Two folding blades are carried on a drone's motor by this hub. It sits on the motor's flat top (z = 0), held by four M3 screws on a 22 mm square and centred by a shaft head 15.94 mm wide and 2 high. Each blade turns on an upright axis 40 mm from the centre; its eye is 12 mm deep with its middle at z = 19, has flanks 14 mm to either side of the axis, and lies on a shim 20 mm wide and 0.5 thick. A steel sleeve of 10 mm diameter, from z = 10.1 to 26.1, is clamped by an M6 × 28 screw under a 3 mm top plate, which an M4 screw also holds in the centre. Each blade pulls outward with 2.28 kN, shared with the plate, and must fold 90° both ways but hardly further; 9,000 hubs are needed a year.

The blades' pull decides the shape. Each sleeve sits 2.4 mm deep in the hub, so the socket and not the screw's thread takes the side load: half of 2.28 kN over 10 × 2.4 mm is 48 MPa, against a yield of about 160 for A380. Below it the M6 screw has 9 mm of thread.

A central tower rises to the plate at z = 26.1. Its end walls stand 26 mm from the axis at their foot, the eye's 14 mm from the pivot, and lean in by 1.5° of draft, so a blade's flank meets the wall just past 90° and no separate stop is needed.

Die casting gives the tower, the arms and the cores that hollow it from above and below, which matters in a turning part. A 33 mm square flange, 3.5 mm thick, takes the four screws. Flange, 16 mm centring bore and blade seats are milled, since they set the blades' track.

The part in FreeCAD (millimetres):

```python
"""Propeller hub. The motor's flat top, z = 0 in the brief, lies at z = 48 here."""

from math import radians, tan

import FreeCAD as App
import Part
from FreeCAD import Vector

DIE_DRAFT = 2
DIE_CORE_DRAFT = 3
CLEAR = {2: 2.4, 3: 3.4, 4: 4.5, 5: 5.5, 6: 6.6}  # clearance holes
WAVE_GAP = 0.6
SHAFT_HEAD_D = 16
SHAFT_HEAD_T = 2
BELL_TOP = 48
HUB_SCREWS = [(x, y) for x in (-11, 11) for y in (-11, 11)]
BLADE_PIVOT, BLADE_Z, BLADE_ROOT_R, BLADE_ROOT_T = 40, 67, 14, 12  # the eye is deep and stands out beyond the plate, to carry the blade's pull in glass-filled nylon
HUB_FLANGE = 3.5
HUB_FOOT = 49
SHIM_T = 0.5
SHIM_D = 20
PIN_D = 10
PIN_L = 16
BLADE_SEAT_Z = BLADE_Z - BLADE_ROOT_T / 2 - SHIM_T
UPPER_SHIM_Z = BLADE_Z + BLADE_ROOT_T / 2
PLATE_Z = UPPER_SHIM_Z + SHIM_T + WAVE_GAP
PIN_Z = PLATE_Z - PIN_L
PLATE_EYE_R = 9.5


def slope(angle):
    return tan(radians(angle))


def outline(x0, x1, y0, y1, z, radius=0):
    """A rectangular wire at height z, with rounded corners if a radius is given."""
    if not radius:
        corners = [(x0, y0), (x1, y0), (x1, y1), (x0, y1), (x0, y0)]
        return Part.makePolygon([Vector(x, y, z) for x, y in corners])
    centres = [
        (x1 - radius, y1 - radius),
        (x0 + radius, y1 - radius),
        (x0 + radius, y0 + radius),
        (x1 - radius, y0 + radius),
    ]
    arcs = [
        Part.makeCircle(radius, Vector(x, y, z), Vector(0, 0, 1), 90 * i, 90 * i + 90)
        for i, (x, y) in enumerate(centres)
    ]
    edges = []
    for arc, following in zip(arcs, arcs[1:] + arcs[:1]):
        edges += [arc, Part.makeLine(arc.Vertexes[-1].Point, following.Vertexes[0].Point)]
    return Part.Wire(edges)


def pad(x0, x1, y0, y1, z0, z1, draft, radius=0):
    """A rectangle at z0, extruded to z1 with its sides leaning in."""
    inset = abs(z1 - z0) * slope(draft)
    start = outline(x0, x1, y0, y1, z0, radius)
    end = outline(x0 + inset, x1 - inset, y0 + inset, y1 - inset, z1, radius - inset if radius else 0)
    return Part.makeLoft([start, end], True, True)


def spun(profile, at=(0, 0)):
    """A profile of (radius, height) revolved about the vertical through at."""
    points = [Vector(r, 0, z) for r, z in profile]
    solid = Part.Face(Part.makePolygon(points + points[:1])).revolve(Vector(0, 0, 0), Vector(0, 0, 1), 360)
    return solid.translated(Vector(*at, 0))


def peg(at, d, z0, z1, draft):
    """A round boss of diameter d at z0 that narrows toward z1."""
    (low, r_low), (high, r_high) = sorted([(z0, d / 2), (z1, d / 2 - abs(z1 - z0) * slope(draft))])
    return Part.makeCone(r_low, r_high, high - low, Vector(*at, low))


def hole(at, d, z0, z1):
    return Part.makeCylinder(d / 2, z1 - z0, Vector(*at, z0))


def both_ends(shapes):
    return shapes + [s.rotated(Vector(0, 0, 0), Vector(0, 0, 1), 180) for s in shapes]


def hub_casting(stock=0):
    parting, wall, foot, top = BELL_TOP + HUB_FLANGE, BLADE_PIVOT - BLADE_ROOT_R, BELL_TOP - stock, PLATE_Z + stock
    flange = pad(-16.5, 16.5, -16.5, 16.5, parting, foot, 4, 5.5)
    plate = pad(-wall, wall, -7.4, 7.4, parting, top, 1.5, 1.5)  # its ends stop the blades
    eye = peg((0, 0), 2 * PLATE_EYE_R, parting, top, 1.5)
    arms = both_ends([
        pad(wall - 2, BLADE_PIVOT, -4.5, 4.5, parting, BLADE_SEAT_Z - 1, DIE_DRAFT),
        pad(14, BLADE_PIVOT, -4.5, 4.5, parting, HUB_FOOT + 0.5, 4),
        peg((BLADE_PIVOT, 0), SHIM_D + 0.4, parting, BLADE_SEAT_Z + stock, DIE_DRAFT),
        peg((BLADE_PIVOT, 0), SHIM_D + 0.4, parting, HUB_FOOT, 45),
    ])
    cores = both_ends([
        spun([(0, HUB_FOOT), (1.9, HUB_FOOT), (2.3, PIN_Z + 0.5), (4.3, PIN_Z + 0.5), (4.6, BLADE_SEAT_Z + 1), (0, BLADE_SEAT_Z + 1)], (BLADE_PIVOT, 0)),
        pad(PLATE_EYE_R - 0.5, wall - 3, -4.9, 4.9, PLATE_Z + 1, parting + 1, DIE_CORE_DRAFT, 2.5),
    ])
    cores.append(spun([(0, foot), (SHAFT_HEAD_D / 2 + 0.5 + stock, foot), (7, BELL_TOP + 1.5), (6.2, PLATE_Z - 9), (0, PLATE_Z - 9)]))
    casting = flange.multiFuse([plate, eye] + arms).removeSplitter()
    for core in cores:
        casting = casting.cut(core)
    return casting


hub = hub_casting()
holes = [
    hole((0, 0), SHAFT_HEAD_D, BELL_TOP, BELL_TOP + SHAFT_HEAD_T + 0.5),
    hole((0, 0), 4, PLATE_Z - 9, PLATE_Z),
]
for at in HUB_SCREWS:
    holes.append(hole(at, CLEAR[3], BELL_TOP, BELL_TOP + HUB_FLANGE))
for at in [(-BLADE_PIVOT, 0), (BLADE_PIVOT, 0)]:
    holes.append(hole(at, 6, BELL_TOP, BLADE_SEAT_Z))
    holes.append(hole(at, PIN_D, PIN_Z, BLADE_SEAT_Z))  # the sleeve, not the thread, takes the blade's pull
for tool in holes:
    hub = hub.cut(tool)

result = hub.removeSplitter()
Part.show(result)
```
